- Joins two crossing shoulder joints of a robot arm; 400 a year, one pattern for both arms.
- Datum: centre of the first joint's hub face; z outward along its axis, y back, mm.
- The second joint's axis runs along y at z 89. Its hub face stands at y 48 and looks back.
- Both hubs: face 47 across, pilot 20 and 2 high, six M5 threads on a 30 circle, three 5 mm dowels on that circle, 120° apart and each midway between two threads, standing out 5.5, cable bore in the middle.
- The shoulder housing turns about the second axis with radius 52, up to y 47.5.
- Up to z 12 the yoke turns inside an 86 mm hole in the chest.
- Leads run from bore to bore and must be laid in from outside.
- Torque: 53 N m held, 140 N m peak. Visible, indoors.

The two hub faces stand at right angles, with a ball turning between them. That calls for an L: a round neck on the first hub, a web, and an ear behind the ball. Milling it from solid would waste most of the block, so it is investment cast in A356, and only the hub seats and screw holes are machined.

The neck is 82 mm across, 2 mm clear of the chest hole all round. The web starts at z 15, outside the chest. The neck's face at z 32 leaves 5 mm to the ball.

Each hub seat has a 6 mm floor under its screws, a recess for the pilot and three dowel holes, so torque doesn't rest on friction alone.

A 22 mm channel leads the cables up the ear, open at the back with a seat for a lid. It leaves two rails of about 27 × 16.5 mm. At 140 N m each sees about 70,000 / (0.24 × 27 × 16.5²) = 40 MPa in shear, which equals 69 MPa in tension. A356 yields at about 80 MPa as cast and 165 MPa in the T6 temper, so the castings are heat-treated to T6.

The part in CadQuery (millimetres):

```python
"""Shoulder yoke."""

import cadquery as cq

RUN = 0.03  # play of a pin in a reamed eye, on the diameter
BOLTS = 6  # screws in each bolt circle
PINS = 3  # three dowels between the hub's screws pin link, hub and flexspline together
PILOT = 2  # depth of the pilots, on the hubs and between the housings

SEAL_BORE = 47
HUB_CIRCLE = 30
HUB_BORE = 20
HUB_CLEARANCE = 5.5
HUB_PIN = 5
TUBE = 16

SHOULDER_X = 252
WEB_T = 6  # under the screws of a hub
LID_T = 2.5
A1_X = 163  # output face of A1, the first joint, from the robot's middle
YOKE_REACH = SHOULDER_X - A1_X
YOKE_R, YOKE_NECK, YOKE_FACE = 41, 15, 32
A2_Y, YOKE_BACK = 48, 68  # output face of A2, the second joint, and the back of its ear
YOKE_LID = (44, YOKE_REACH + 8, 48)  # heights of the centres and width of the cable lid
YOKE_LID_SCREWS = [(YOKE_REACH + 26, 0), (50, -17), (50, 17)]  # (z, x)


def block(xs, ys, zs):
    return cq.Workplane("XY", origin=(xs[0], ys[0], zs[0])).box(
        xs[1] - xs[0], ys[1] - ys[0], zs[1] - zs[0], centered=False
    )


def disc(d, low, high):
    """A disc about the axis of A2."""
    return cq.Workplane("ZX", origin=(0, low, YOKE_REACH)).circle(d / 2).extrude(high - low)


def hub_holes(origin, way):
    """The seat and the screw holes over a cartridge's hub, and the cable's hole amid them."""
    return (
        cq.Workplane(cq.Plane(origin, (1, 0, 0), way))
        .circle((TUBE - 1) / 2)
        .extrude(WEB_T)
        .pushPoints([(0, 0)])
        .circle(HUB_BORE / 2)
        .extrude(PILOT + 0.2)
        .polarArray(HUB_CIRCLE / 2, 0, 360, BOLTS)
        .circle(HUB_CLEARANCE / 2)
        .extrude(WEB_T)
        .polarArray(HUB_CIRCLE / 2, 30, 360, PINS)
        .circle((HUB_PIN + RUN) / 2)
        .extrude(WEB_T)
    )


def lid_holes(d, depth):
    return (
        cq.Workplane("ZX", origin=(0, YOKE_BACK - 0.1, 0))
        .pushPoints(YOKE_LID_SCREWS)
        .circle(d / 2)
        .extrude(-depth)
    )


def on_back(e):
    """The edges round the back of the ear and along the underside of the neck."""
    c = e.Center()
    if e.BoundingBox().xlen < 1:
        return c.y > YOKE_BACK - 6 or c.z < YOKE_NECK + 1
    return e.geomType() == "CIRCLE" and c.y > YOKE_BACK - 1


# neck and ear
yoke = (
    cq.Workplane("YZ")
    .workplane(offset=-YOKE_R + 3)
    .polyline([
        (0, YOKE_NECK),
        (YOKE_BACK, YOKE_NECK),
        (YOKE_BACK, YOKE_REACH),
        (A2_Y + 1, YOKE_REACH),
        (A2_Y + 1, YOKE_FACE - 1),
        (0, YOKE_FACE - 1),
    ])
    .close()
    .extrude(2 * YOKE_R - 6)
    .edges(cq.selectors.NearestToPointSelector((0, YOKE_BACK, YOKE_NECK)))
    .fillet(14)
    .edges(cq.selectors.NearestToPointSelector((0, A2_Y + 1, YOKE_FACE - 1)))
    .fillet(5)
    .union(disc(2 * YOKE_R - 6, A2_Y + 1, YOKE_BACK))
)
yoke = yoke.edges().filter(on_back).fillet(7)

# round foot, and the faces that lie on the hubs
foot = (
    cq.Workplane("XY", origin=(0, 0, 1))
    .circle(YOKE_R)
    .extrude(YOKE_FACE - 1)
    .faces("<Z").edges().chamfer(1)
    .faces(">Z").edges().chamfer(2.5)
)
yoke = (
    yoke.union(foot)
    .union(cq.Workplane("XY").circle(SEAL_BORE / 2).extrude(2))
    .union(disc(SEAL_BORE, A2_Y, A2_Y + 2))
)

# round the screws of A1
well = cq.Workplane("XY", origin=(0, 0, WEB_T)).circle(YOKE_R - 7).extrude(200 - WEB_T)

# the cable's way up the web and along the ear
a, b, width = YOKE_LID
way = (
    cq.Workplane("ZX", origin=(0, YOKE_BACK - LID_T, (a + b) / 2))
    .slot2D(b - a + width, width)
    .extrude(120 - YOKE_BACK + LID_T)
    .union(disc(42, A2_Y + WEB_T, 120))
    .union(block((-11, 11), (A2_Y + WEB_T, 120), (YOKE_NECK + 5, YOKE_REACH)))
    .union(block((-11, 11), (20, 120), (YOKE_NECK + 5, YOKE_FACE - 4)))
)

result = (
    yoke.cut(well)
    .cut(way)
    .cut(hub_holes((0, 0, 0), (0, 0, 1)))
    .cut(hub_holes((0, A2_Y, YOKE_REACH), (0, 1, 0)))
    # threads two pitches past the screws' tips and drilled two more
    .cut(lid_holes(2.5, 8 + 2 * 0.45))
    .cut(lid_holes(2.1, 8 + 4 * 0.45))
)
```
